- A furnace's platform is stiffened by a box of channels between a 12 mm plate below and the deck, 180 mm above it. On each side, this part carries a tilt cylinder's push into the box and toward the pivot arm.
- Datum: the crucible's axis; y forward, x outward.
- Cross channels, 180 × 70 × 9 mm, close the box at front and rear. Their backs are at y ±745 mm and their flanges point inward.
- Under the plate, the cylinder's inner lug lies at x 794 to 819 mm. It is 200 mm long, with its middle at y 86 mm.
- The pivot arm, at x 800 to 900 mm, meets the front channel's back.
- Two lifting bosses, 60 mm across, must be held at x 770 mm, y -560 and 440 mm.
- Load: 124 kN from the cylinder at 130 bar, half of it through the inner lug.
- Two a furnace, 120 a year.

Without an upright over it, the inner lug would push 62 kN into the middle of a 12 mm plate. This web stands directly above the lug, at x 800 to 812 mm.

- It is laser cut from 12 mm S235 and welded to the lower plate and both cross channels. Over the lug's 200 mm length it sees 62 kN / (200 × 12 mm) = 26 MPa.
- It is 1472 mm long, so both ends reach the cross channels' webs. At the front it ends behind the pivot arm, which takes the push in line.
- It fills the full 180 mm between plate and deck. Each corner has a notch, 66 × 15 mm, so that a tongue 150 mm high enters the channel. This leaves 6 mm to the flanges' inner faces and 5 mm to their edges for fitting.
- The notches' inner corners are rounded to 6 mm, since a sharp corner would start cracks.
- The inner face, at x 800 mm, touches the lifting bosses, which are welded to it.

The model, in OpenSCAD:

```openscad
// Box web. It carries the push from the cylinder's inner lug toward the pivot arm; its ends reach into the cross channels.
// Drawn flat: x runs forward, y up and z outward. The origin is the middle of the inner face, which stands at x 800 mm, y 0 in the furnace.

$fn = 96;

CHANNEL_180 = [70, 180, 9];
BOX_Y = 745;
WEB_T = 12;
WEB_NOTCH = [66, 15];

long = 2 * (BOX_Y - CHANNEL_180[2]);
high = CHANNEL_180[1];

module rounded_rectangle(size, r) {
    offset(r = r)
        square([size[0] - 2 * r, size[1] - 2 * r], center = true);
}

module web() {
    linear_extrude(height = WEB_T)
        difference() {
            square([long, high], center = true);
            for (x = [-long / 2, long / 2], y = [-high / 2, high / 2])
                translate([x, y])
                    rounded_rectangle(2 * WEB_NOTCH, WEB_T / 2);
        }
}

web();
```
